The moving half of a screw clamp for panel wires. Datum in mm: z 0 is the front face of a fixed brass tongue, the screw's axis is x 0, y 0, and wires come from +y.

- Tongue: 3.4 wide, 0.76 thick.
- Screw: M3 x 0.5. Its tip bears on the tongue and draws this part forward. At 0.6 Nm it pulls about 1.5 kN.
- Wires: 0.5 to 2.5 mm², or two of 1.5 mm² side by side, clamped against the tongue's rear.
- Guide pocket: 5.6 wide, y -2.6 to 2.6, and to y 3.7 behind z -0.7; open in front to z 7.6.
- Wire entry: 4.7 wide, z -0.7 to -5.6, at y 3.7. With the clamp closed, no wire may slip in behind it.
- Behind z -6.1 only a slot is free: 4.6 wide, y 1.5 to 2.9, to z -8.6.
- Indoors, -40 to 70 °C.
- 2.5 million a year.

At 2.5 million a year I fold the cage from strip in a progressive die. DC01 steel 0.91 mm thick folds tightly; it is then case-hardened and zinc plated.

The outside is 5.4 mm wide, so the pocket guides it and stops it turning. Inside, 3.58 mm takes two 1.5 mm² wires, with 3.2 mm of height when open. The strip's ends overlap as the roof and are tapped together. That gives 1.8 mm of steel in the thread instead of 0.9, and the screw locks the fold.

A 0.2 mm pip in the floor bites the wire. From the floor's edge a guard 4.4 mm wide bends back, reaching 4.3 mm behind the floor's face. With the clamp fully shut, its edge stands 0.3 mm short of the entry's far end, too narrow a gap for a 0.5 mm² wire. Notches beside its neck free the bend.

They leave the floor 3.8 mm wide, and it is the weak spot: at 1.5 kN its hard skin may yield a little. A torque test must settle it.

The model, in FreeCAD:

```python
"""Cage. The cage stands open; z = 0 is the tongue's front face, and the wire comes from +y."""

import FreeCAD as App
import Part
from FreeCAD import Vector

PLAY = 0.1
SCREW_D = 3
CAGE_W, CAGE_L, CAGE_T, CAGE_R, CAGE_TRAVEL = 5.4, 4.8, 0.91, 0.46, 3.2  # folded from strip
LAP_Z, LAP_END, LAP_GAP = 0.2, 1.75, 0.3  # the strip's ends overlap as the roof, and are tapped together
CAGE_TOP = LAP_Z + 2 * CAGE_T + LAP_GAP
TOOTH_D, TOOTH_H = 1.1, 0.2  # a pip that bites the wire
GUARD_W, GUARD_NECK, GUARD_L, GUARD_ROOT = 4.4, 2.6, 4.3, 1.4  # shuts the wire entry behind the risen cage
GUARD_SHOULDER, FLOOR_NOTCH = 1.5, 0.8  # below and above the floor's face
BAR_T = 0.76
CAGE_FLOOR = -BAR_T - CAGE_TRAVEL - TOOTH_H  # its face, from the tongue's front face, with the cage open


def box(x0, x1, y0, y1, z0, z1):
    """A plain block between these faces."""
    return Part.makeBox(x1 - x0, y1 - y0, z1 - z0, Vector(x0, y0, z0))


def folded(path, thickness, radius):
    """The section of a strip that is bent along this centre line.

    The bends are square and all turn the same way.
    """
    middle = radius + thickness / 2
    sides, starts, ends = [], [], []
    for r in (radius, radius + thickness):  # inside and outside of the bends
        side, point = [], None
        for before, corner, after in zip(path, path[1:], path[2:]):
            a = (corner - before).normalize()
            b = (after - corner).normalize()
            centre = corner + (b - a) * middle
            if point is None:
                point = before + b * (middle - r)
                starts.append(point)
            bend_start, bend_end = centre - b * r, centre + a * r
            bend_middle = centre + (a - b).normalize() * r
            side.append(Part.LineSegment(point, bend_start).toShape())
            side.append(Part.Arc(bend_start, bend_middle, bend_end).toShape())
            point = bend_end
        ends.append(path[-1] - a * (middle - r))
        side.append(Part.LineSegment(point, ends[-1]).toShape())
        sides.append(side)
    inside, outside = sides
    start_cap = Part.LineSegment(starts[1], starts[0]).toShape()
    end_cap = Part.LineSegment(ends[0], ends[1]).toShape()
    return Part.Face(Part.Wire(inside + [end_cap] + outside[::-1] + [start_cap]))


def cage_path():
    """Centre line (x, z) of the cage's strip: inner lap, wall, floor, wall and outer lap."""
    wall, floor, inner, outer = (CAGE_W - CAGE_T) / 2, CAGE_FLOOR - CAGE_T / 2, LAP_Z + CAGE_T / 2, CAGE_TOP - CAGE_T / 2
    points = [(LAP_END, inner), (-wall, inner), (-wall, floor), (wall, floor), (wall, outer), (-wall, outer)]
    return [Vector(x, 0, z) for x, z in points]


def guard_path():
    """Centre line (y, z) of the wire guard, from the middle of the floor."""
    y, z = GUARD_ROOT + PLAY + CAGE_R + CAGE_T / 2, CAGE_FLOOR - CAGE_T / 2
    return [Vector(0, 0, z), Vector(0, y, z), Vector(0, y, CAGE_FLOOR - GUARD_L)]


section = folded(cage_path(), CAGE_T, CAGE_R)
cage = section.translated(Vector(0, -CAGE_L / 2, 0)).extrude(Vector(0, CAGE_L, 0))
cage = cage.cut(box(-CAGE_W, CAGE_W, GUARD_ROOT, CAGE_L, CAGE_FLOOR - GUARD_L, CAGE_FLOOR + FLOOR_NOTCH))

# Wire guard: a neck round the bend, then a plate nearly as wide as the entry
section = folded(guard_path(), CAGE_T, CAGE_R)
neck = section.translated(Vector(-GUARD_NECK / 2, 0, 0)).extrude(Vector(GUARD_NECK, 0, 0))
y = guard_path()[-1].y
plate = box(-GUARD_W / 2, GUARD_W / 2, y - CAGE_T / 2, y + CAGE_T / 2, CAGE_FLOOR - GUARD_L, CAGE_FLOOR - GUARD_SHOULDER)
cage = cage.fuse(neck).fuse(plate).removeSplitter()

# Embossed pip and tapped hole
pip = Part.makeCone(TOOTH_D / 2 + TOOTH_H, TOOTH_D / 2, TOOTH_H, Vector(0, 0, CAGE_FLOOR))
cage = cage.fuse(pip).cut(pip.translated(Vector(0, 0, -CAGE_T)))
cage = cage.cut(Part.makeCylinder(SCREW_D / 2, CAGE_TOP))

result = cage.removeSplitter()
Part.show(result)
```
